The shaft of a direct-drive servo motor carries a belt pulley in front, the rotor in the middle and an encoder wheel behind. Stations are from the mounting face, rearward positive.

The pulley has an 8 mm bore and needs the shaft to reach −32. Two 608 bearings start at 7.5 and 59, each 7 wide. Between them sit four toothed steel cups (bore 10.5 ± 0.025, with a key 3 wide whose inner face is at radius 4.25) and two axially magnetised rings (bore 10.7), together from 18.5 to 54.5. The encoder hub has a 6 mm bore, starts at 74.3 and is clamped by a radial screw at 80.2. A circuit board begins at 84.5.

The belt pulls 75 N at −20. Torque is 2 N m, speed up to 2,000 rpm. The air gap round the rotor is only 0.07. Build: 20,000 a year.

A magnetic shaft would short the two magnet rings, so this one is turned from stainless 303. Centre holes at both ends let every fit be ground on one axis, which the 0.07 air gap needs. They are 60° centre holes, 2.65 wide at the mouth, with a 1.25 pilot and 2.8 deep in all, so a 60° grinding centre bears on the cone and its point stays free. In plain 90° cones, 2.8 wide and 1.4 deep, it would touch only with its point, since it needs 2.4 of depth at that width. The rear hole reaches under the encoder hub's screw, but leaves more than 1.1 of steel there.

A 12.4 collar from 14.5 to 18.5 stops the front bearing on one side and the first cup on the other. The cups' seat is knurled and its crests are ground to 10.55. That bites in the 10.5 bores yet passes the magnets with 0.15 to spare. A keyway 3 wide, open at the rear, sets the cups' angle.

The bearing journals are 8.005 for a light press. The pulley end is 7.99, so the front bearing slides over it, and a 7.9 neck does the same at the rear. The encoder stub is 5.99, with a shoulder at 74.3 and a flat under the screw.

At the front bearing the belt causes 75 × 31 / 50 = 46 N/mm², which is low for this steel.

The model, in FreeCAD:

```python
"""Shaft. The origin lies in the flange face. Bearings, cups and code wheel each go on to a shoulder; the cups' seat is knurled, and its crests are ground to size."""

import FreeCAD as App
import Part
from FreeCAD import Vector

FRONT_BELL_L = 17
STACK_L = 40
STACK_AT = FRONT_BELL_L
REAR_BELL_AT = STACK_AT + STACK_L
EDGE_BREAK = 0.5
BEARING_W = 7
FRONT_BEARING_AT = 7.5
KEY_W = 3
ROTOR_AT, REAR_BEARING_AT = 18.5, 59  # both are shoulders of the shaft
REAR_ROOM_DEPTH = 10.5
REAR_WEB = 3
FLOOR_AT = REAR_BELL_AT + REAR_ROOM_DEPTH + REAR_WEB
HEAD_PAD_H = 1
HEAD_H = 3
READ_GAP = 0.8
DISC_T = 0.5
DISC_AT = FLOOR_AT + HEAD_PAD_H + HEAD_H + READ_GAP
COLLAR_FROM = 1.5
HUB_AT = DISC_AT + DISC_T - COLLAR_FROM  # a shoulder of the shaft
SHAFT_OUT, SHAFT_D = 32, 7.99  # 8 h7
CENTRE_D, CENTRE_CONE, CENTRE_PILOT_D, CENTRE_PILOT_TO, CENTRE_DEPTH = 2.65, 1.212, 1.25, 2.44, 2.8  # 60° centre holes for grinding; the pilot ends in a drill point
JOURNAL_D, SHOULDER_D, KNURL_D, NECK_D, STUB_D = 8.005, 12.4, 10.55, 7.9, 5.99  # journals 8 k5
JOURNAL_AT, SHOULDER_AT = FRONT_BEARING_AT - 0.5, FRONT_BEARING_AT + BEARING_W
JOURNAL_TO, SHAFT_END_AT = REAR_BEARING_AT + BEARING_W + 0.5, 82
SEAT_LEAD, SEAT_LEAD_L, SHAFT_BREAK = 0.25, 1, 0.3
KEYWAY_R, KEYWAY_AT = 4.15, ROTOR_AT - KEY_W / 2
FLAT_AT, FLAT_HEIGHT = 77.5, 2


def section(*points):
    """Half a section through the z axis; a point is radius, z."""
    corners = [Vector(r, 0, z) for r, z in points]
    return Part.Face(Part.makePolygon(corners + corners[:1]))


end, journal, shoulder, seat, neck, stub = (d / 2 for d in (SHAFT_D, JOURNAL_D, SHOULDER_D, KNURL_D, NECK_D, STUB_D))
shaft = section((0, CENTRE_DEPTH - SHAFT_OUT), (CENTRE_PILOT_D / 2, CENTRE_PILOT_TO - SHAFT_OUT), (CENTRE_PILOT_D / 2, CENTRE_CONE - SHAFT_OUT), (CENTRE_D / 2, -SHAFT_OUT), (end - EDGE_BREAK, -SHAFT_OUT), (end, EDGE_BREAK - SHAFT_OUT), (end, JOURNAL_AT), (journal, JOURNAL_AT),
                (journal, SHOULDER_AT), (shoulder - SHAFT_BREAK, SHOULDER_AT), (shoulder, SHOULDER_AT + SHAFT_BREAK), (shoulder, ROTOR_AT),
                (seat, ROTOR_AT), (seat, REAR_BEARING_AT - SEAT_LEAD_L), (seat - SEAT_LEAD, REAR_BEARING_AT), (journal, REAR_BEARING_AT),
                (journal, JOURNAL_TO), (neck, JOURNAL_TO), (neck, HUB_AT - SHAFT_BREAK), (neck - SHAFT_BREAK, HUB_AT), (stub, HUB_AT),
                (stub, SHAFT_END_AT - SHAFT_BREAK), (stub - SHAFT_BREAK, SHAFT_END_AT), (CENTRE_D / 2, SHAFT_END_AT),
                (CENTRE_PILOT_D / 2, SHAFT_END_AT - CENTRE_CONE), (CENTRE_PILOT_D / 2, SHAFT_END_AT - CENTRE_PILOT_TO), (0, SHAFT_END_AT - CENTRE_DEPTH)).revolve(Vector(0, 0, 0), Vector(0, 0, 1), 360)

# Keyway that clocks the cups, open at the rear
left, right = Vector(KEYWAY_R, -KEY_W / 2, ROTOR_AT), Vector(KEYWAY_R, KEY_W / 2, ROTOR_AT)
round_end = Part.Arc(left, Vector(KEYWAY_R, 0, KEYWAY_AT), right).toShape()
sides = Part.makePolygon([right, Vector(KEYWAY_R, KEY_W / 2, JOURNAL_TO), Vector(KEYWAY_R, -KEY_W / 2, JOURNAL_TO), left])
keyway = Part.Face(Part.Wire([round_end] + sides.Edges)).extrude(Vector(shoulder, 0, 0))
shaft = shaft.cut(keyway)

# Flat for the encoder hub's set screw
flat = Part.makeBox(STUB_D, STUB_D, SHAFT_END_AT - FLAT_AT, Vector(FLAT_HEIGHT, -STUB_D / 2, FLAT_AT))
shaft = shaft.cut(flat)

result = shaft
Part.show(result)
```
